- Side wall of a small trolley that runs inside a slotted crane rail and holds a drive up against it. Two walls face each other across the rail's mid-plane.
- Heights count from the drive wheel's axis, lengths from its middle.
- Rail: slot 22 mm wide from height 90 to 118; roof at 208.
- Two 20 mm axles cross at ±43, height 158. Their wheels begin 18 mm from the mid-plane.
- Two upright guide rollers, 20 x 10 mm, sit at ±40, height 101, on 6 x 20 mm pins held between the walls.
- Steel legs 4 mm thick lie outside each wall, from 52 to 81 mm either way, up to height 110. Below 89 they slope outward at 47°.
- The drive tyre, radius 90, turns under the middle.
- Load: 2,850 N over both walls. Workshop air, -15 to +40 °C.
- We have a press shop. 3,000 pieces a year.

The slot decides the section. Two 3 mm sheets back to back and a 4 mm leg on each side make 14 mm, which leaves 3 to 4 mm free on either side.

Above the slot there is more room, so each wall steps out by 4.5 mm. The pair then grips an axle at places 12 mm apart, middle to middle, instead of 3, and holds it better against tilting. A dimple at height 161 comes back to the mid-plane, where the two walls are spot welded.

S355MC strip is cut by laser and formed in a press; at 3,000 a year that saves a blanking tool. It must be this cold-forming grade: the beads and the turned-out ends bend to 2.5 mm inside, which is too tight for plain S355. The plate is symmetrical end to end, so one shape serves both sides.

A half-round bead above and below each 22 x 10.6 mm window takes half of a roller's pin, so the pins need no other holder. The foot splays at 47° to back the legs' slope, where they are welded on. The arch, of radius 94.5, clears the tyre by 4.5 mm on the rail. Off the rail, the drive's spring pulls the trolley down until the arch rests on the tyre.

The model, in CadQuery:

```python
"""Web plate. One of two pressings that stand back to back; its outer side is -y."""

import math
import cadquery as cq

SHEET = 3
WEB_R = 2.5
SPOT_D = 8
SPOT_DEPTH = 0.25
WEB_TOP, WEB_GAP = 187, 4.5
WEB_JOG = (118, 128)
WEB_X, WEB_FOOT_X, WEB_FOOT_Z, ARCH_R = 79, 83, 78, 94.5
HORN_X, HORN_Y, HORN_Z, HORN_CORNER = 84.5, 12, 155, 1.5  # the webs' turned-out ends
DIMPLE_Z, DIMPLE_R = 161, 8
SIGHT_HOLE_Z, SIGHT_HOLE_D = 106, 6
CHEEK_Y = 19
LEG_T = 4
LEG_CRANK = (89, 72)
CRANK_R = 6
SHOULDER = 2.5
AXLE_X, AXLE_Z, AXLE_D = 43, 158, 20
ROLLER_X = 40
ROLLER_Z = 101
ROLLER_D = 20
ROLLER_H = 10
ROLLER_WINDOW = (ROLLER_D + 2, ROLLER_H + 0.6, 1.5)
ROLLER_PIN_D, ROLLER_PIN_L = 6, 20


def tan(degrees):
    return math.tan(math.radians(degrees))


def outline(sketch, *corners):
    """A closed wire on a workplane through corners (u, v) or (u, v, radius); the first corner is sharp."""
    points = [cq.Vector(c[0], c[1]) for c in corners]
    sketch = sketch.moveTo(points[0].x, points[0].y)
    for i in range(1, len(corners)):
        point = points[i]
        if len(corners[i]) == 2:
            sketch = sketch.lineTo(point.x, point.y)
            continue
        radius = corners[i][2]
        before = (points[i - 1] - point).normalized()
        after = (points[(i + 1) % len(points)] - point).normalized()
        half = before.getAngle(after) / 2
        start = point + before * (radius / math.tan(half))
        middle = point + (before + after).normalized() * (radius / math.sin(half) - radius)
        end = point + after * (radius / math.tan(half))
        sketch = sketch.lineTo(start.x, start.y).threePointArc((middle.x, middle.y), (end.x, end.y))
    return sketch.close()


def spot_dent(y, z):
    """An electrode's mark in a web's outer face at y."""
    return cq.Solid.makeCone(SPOT_D / 2, SPOT_D / 2 - 1, SPOT_DEPTH, cq.Vector(0, y, z), cq.Vector(0, 1, 0))


def web_form(skin):
    """What lies behind the web's inner face (skin 0) or its outer one (SHEET): splayed foot, jog, horns, dimple and beads."""
    (low, high), (upper, lower), top, back, lean = WEB_JOG, LEG_CRANK, WEB_TOP + 20, 15, skin / 5
    splay = math.degrees(math.atan2(CHEEK_Y + SHOULDER - SHEET, upper - lower))  # the foot backs the legs' cranks, and is welded to them
    knee = upper - (SHEET - skin) * tan(splay / 2)
    foot = [(back, lower), (-skin - (knee - lower) * tan(splay), lower), (-skin, knee, CRANK_R + LEG_T + SHEET - skin)]
    form = outline(
        cq.Workplane("YZ"),
        *foot,
        (-skin, low - lean, 9 - skin),
        (-WEB_GAP - skin, high - lean, 6 + skin),
        (-WEB_GAP - skin, top),
        (back, top),
    ).extrude(HORN_X + back)

    horn_foot = HORN_Z - back - skin
    horn = outline(
        cq.Workplane("XY", origin=(0, 0, horn_foot)),
        (WEB_X - 1, 0),
        (WEB_X - 1, -WEB_GAP - skin),
        (HORN_X - skin, -WEB_GAP - skin, WEB_R + SHEET - skin),
        (HORN_X - skin, -2 * HORN_Y - skin, 2 * SHEET + skin),
        (HORN_X + back, -2 * HORN_Y - skin),
        (HORN_X + back, 0),
    ).extrude(top - horn_foot)
    form = form.union(horn)

    # a bead takes half of the guide roller's pin
    r, end = ROLLER_PIN_D / 2 + skin, ROLLER_PIN_L / 2 - 1
    slant = r * math.sqrt(0.5)
    bead = (
        cq.Workplane("YZ", origin=(ROLLER_X, 0, ROLLER_Z))
        .moveTo(0, -end - r)
        .threePointArc((slant, -end - slant), (r, -end))
        .lineTo(r, end)
        .threePointArc((slant, end + slant), (0, end + r))
        .close()
        .revolve(360, (0, 0), (0, 1))
    )
    # the bead's rim runs up and down; the seams between smooth faces are level
    middle = cq.Vector(ROLLER_X, 0, ROLLER_Z)
    form = (
        form.union(bead)
        .edges()
        .filter(lambda e: (e.Center() - middle).Length < ROLLER_PIN_L and e.BoundingBox().zlen > 0.1)
        .fillet(WEB_R + SHEET - skin)
        .mirror("YZ", union=True)
    )

    # the dimple meets the other web's, and is spot welded to it
    foot = DIMPLE_R + (SHEET - skin) / 4
    dimple = outline(
        cq.Workplane("XY", origin=(0, 0, DIMPLE_Z)),
        (0, -skin),
        (foot, -skin, 6 - skin),
        (foot + 8, -WEB_GAP - skin, 3 + skin),
        (foot + 12, -WEB_GAP - skin),
        (foot + 12, -HORN_Y),
        (0, -HORN_Y),
    ).revolve(360, (0, 0), (0, 1))
    return form.cut(dimple)


def web_rim(horn_x, depth):
    """The web's rim, seen from its side, with horns that reach to horn_x, as a block that reaches depth to both sides."""
    arch = cq.Workplane("XZ").circle(ARCH_R).extrude(depth, both=True)
    return (
        outline(
            cq.Workplane("XZ"),
            (0, WEB_FOOT_Z),
            (WEB_FOOT_X, WEB_FOOT_Z, 3),
            (WEB_FOOT_X, 109, 6),
            (WEB_X, 118, 8),
            (WEB_X, HORN_Z, 1.5),
            (horn_x, HORN_Z),
            (horn_x, WEB_TOP),
            (0, WEB_TOP),
        )
        .extrude(depth, both=True)
        .cut(arch)
        .edges("|Y")
        .edges("<Z")
        .edges("<X")
        .fillet(SHEET)
        .mirror("YZ", union=True)
    )


depth = HORN_Y + SHEET
axle_holes = (
    cq.Workplane("XZ")
    .pushPoints([(-AXLE_X, AXLE_Z), (AXLE_X, AXLE_Z)])
    .circle(AXLE_D / 2)
    .extrude(depth, both=True)
)
roller_windows = (
    cq.Workplane("XZ")
    .pushPoints([(-ROLLER_X, ROLLER_Z), (ROLLER_X, ROLLER_Z)])
    .rect(ROLLER_WINDOW[0], ROLLER_WINDOW[1])
    .extrude(depth, both=True)
    .edges("|Y")
    .fillet(ROLLER_WINDOW[2])
)
sight_hole = cq.Workplane("XZ").center(0, SIGHT_HOLE_Z).circle(SIGHT_HOLE_D / 2).extrude(depth, both=True)
rim = web_rim(HORN_X + 1, depth).cut(axle_holes).cut(roller_windows).cut(sight_hole)

beyond_horns = cq.Workplane("XY", origin=(0, -2 * HORN_Y, WEB_TOP)).box(
    3 * HORN_X, HORN_Y, WEB_TOP - WEB_FOOT_Z, centered=(True, False, True)
)

web = (
    web_form(SHEET)
    .cut(web_form(0))
    .intersect(rim)
    .cut(beyond_horns)
    .edges("|X")
    .filter(lambda e: abs(e.Center().y + HORN_Y) < 0.01)
    .fillet(HORN_CORNER)
    .cut(cq.Workplane(obj=spot_dent(-SHEET, DIMPLE_Z)))
)

result = web
```
